A weatherproof steel box on a power-line pole is open underneath for assembly. This part closes it; 2,000 a year are needed.

- Datum: middle of the opening. The box walls leave 874 x 231 mm; a welded rim 14 mm wide runs round inside them.
- The rim has 14 tapped M6 holes: at x = 0, ±190 and ±380 with y = ±107.5, and at x = ±429 with y = ±50.
- A foam gasket 15.5 mm wide lies between, held at 2 mm by a spacer ring round each screw.
- The box must breathe through a bought plug, M12 thread with a 17 mm hexagon, anywhere inside the gasket.
- Outdoors, -40 to +40 °C, IP54, ten years without care.
- It comes off for service from below.

The cover has to press a gasket evenly, breathe and survive rain, and nothing more, so it stays a flat plate. It is laser-cut from 3 mm stainless 304 and passivated. With no folds, outline and holes come from one cut and there is no tool to pay for.

It measures 873 x 230 mm, which leaves 0.5 mm to the walls on every side. The corners are rounded by 4 mm. The fourteen holes are 6.6 mm for M6, so the plate goes on without forcing although the rim is a welded part. The spacer rings set the squeeze, so the plate needs no step or bead of its own.

The breather's hole is 12.2 mm and sits at x = 330, y = 60, well inside the gasket.

CAD program (OpenSCAD, mm):

```openscad
// Bottom cover.

$fn = 96;

CUT_PLAY = 0.2;
CLEAR_M6 = 6.6;
BOX_L = 880;
BOX_W = 230;
SHEET = 3;
SKIRT_OUT = 7;
RIM_SCREW_IN = 8;
COVER_T = 3;
RIM_SIZE = [BOX_L - 2 * SHEET, BOX_W + SKIRT_OUT - 2 * SHEET];
COVER_PITCH = 190;
COVER_END_PITCH = 100;
BREATHER_AT = [330, 60];
BREATHER_D = 12;
COVER_SCREWS = [
    for (s = [-1, 1], k = [-2:2])
        [k * COVER_PITCH, s * (RIM_SIZE[1] / 2 - RIM_SCREW_IN)],
    for (s = [-1, 1], t = [-1, 1])
        [s * (RIM_SIZE[0] / 2 - RIM_SCREW_IN), t * COVER_END_PITCH / 2]
];

module rectangle_rounded(l, w, r) {
    offset(r = r)
        square([l - 2 * r, w - 2 * r], center = true);
}

module cover_outline(hole) {
    difference() {
        rectangle_rounded(RIM_SIZE[0] - 1, RIM_SIZE[1] - 1, 4);
        for (p = COVER_SCREWS)
            translate(p)
                circle(d = hole);
    }
}

module cover() {
    linear_extrude(COVER_T)
        difference() {
            cover_outline(CLEAR_M6);
            translate(BREATHER_AT)
                circle(d = BREATHER_D + CUT_PLAY);
        }
}

cover();
```
